Please design the sunken seat for the switch plate in the side of a laboratory instrument. Passing trolleys must not catch the switches.

The side panel is 2 mm painted steel with an opening 94 wide and 137 high. Measure across from the opening's vertical centreline, up from its lower edge and inward from the panel's outer face.

The switch plate is 50 x 133 x 1.5 mm, centred across, and starts 2 mm up. Four M3 screws hold it from outside, at ±19 across, 9 and 128 up. The switches stand 7 mm proud of the plate and reach up to 32 mm inward from its front face. Their bodies are 29 x 21 at (0, 104), and 15 x 15 at (+7, 23), (+7, 47) and (+7, 71).

Separate caps will shut the top and bottom. Pressing takes about 5 N. The panel should look flush around the recess. We build 200 a year.

A hat section does this in one piece: two flanges that fill the sides of the opening, two walls and a sunken floor. I make it from 2 mm DC01 steel, laser-cut and bent, the same sheet as the panel. The flanges then butt against the opening's edges, flush outside, and can be welded and coated with it.

The floor lies 14 mm in. With the 1.5 mm plate on it, the switch faces end 14 − 1.5 − 7 = 5.5 mm below the panel's surface.

The recess is 56 mm wide inside, which leaves 3 mm on each side of the plate and clears the 2 mm bend radii. A window of 31 x 108 mm lets all four switch bodies through and leaves a rim for the plate. Four 4.2 mm holes in the rim take M3 clinch nuts, since 2 mm sheet is too thin for a lasting thread.

The part in CadQuery (millimetres):

```python
"""Switch recess. x runs inward from the panel's outer face, y across and z up; the opening's centreline lies at y = 131 and its lower edge at z = 432."""

import cadquery as cq

T = 2
CLINCH = {3: (4.2, 6.3, 1.5), 4: (5.4, 7.9, 2), 5: (6.4, 8.7, 2)}  # every thread in sheet is a clinch nut: its hole, body and height
NUT3 = CLINCH[3][0]
SWITCH_CUT = (84, 178, 432, 569)
SWITCH_Y, SWITCH_DEEP, SWITCH_WIDE = 131, 14, 56
SWITCH_SCREWS = [(SWITCH_Y + s * 19, z) for s in (-1, 1) for z in (441, 560)]

y0, y1, z0, z1 = SWITCH_CUT
a, b = SWITCH_Y - SWITCH_WIDE / 2, SWITCH_Y + SWITCH_WIDE / 2  # inner faces of the side walls
top = SWITCH_DEEP + T

# Sheet bent to an inner radius T
hat = (
    cq.Workplane("XY", origin=(0, 0, z0))
    .polyline([
        (0, y0), (0, a), (SWITCH_DEEP, a), (SWITCH_DEEP, b), (0, b), (0, y1),
        (T, y1), (T, b + T), (top, b + T), (top, a - T), (T, a - T), (T, y0),
    ])
    .close()
    .extrude(z1 - z0)
)
hat = (
    hat.edges("|Z")
    .filter(lambda e: round(e.Center().x, 3) in (0, top) and y0 < round(e.Center().y, 3) < y1)
    .fillet(2 * T)
)
hat = (
    hat.edges("|Z")
    .filter(lambda e: round(e.Center().x, 3) in (T, SWITCH_DEEP) and y0 < round(e.Center().y, 3) < y1)
    .fillet(T)
)

window = cq.Workplane("XY", origin=(SWITCH_DEEP, SWITCH_Y - 15.5, z0 + 13)).box(
    T, 31, z1 - 16 - (z0 + 13), centered=False
)
screws = (
    cq.Workplane("YZ", origin=(SWITCH_DEEP, 0, 0))
    .pushPoints(SWITCH_SCREWS)
    .circle(NUT3 / 2)
    .extrude(T)
)

result = hat.cut(window).cut(screws)
```
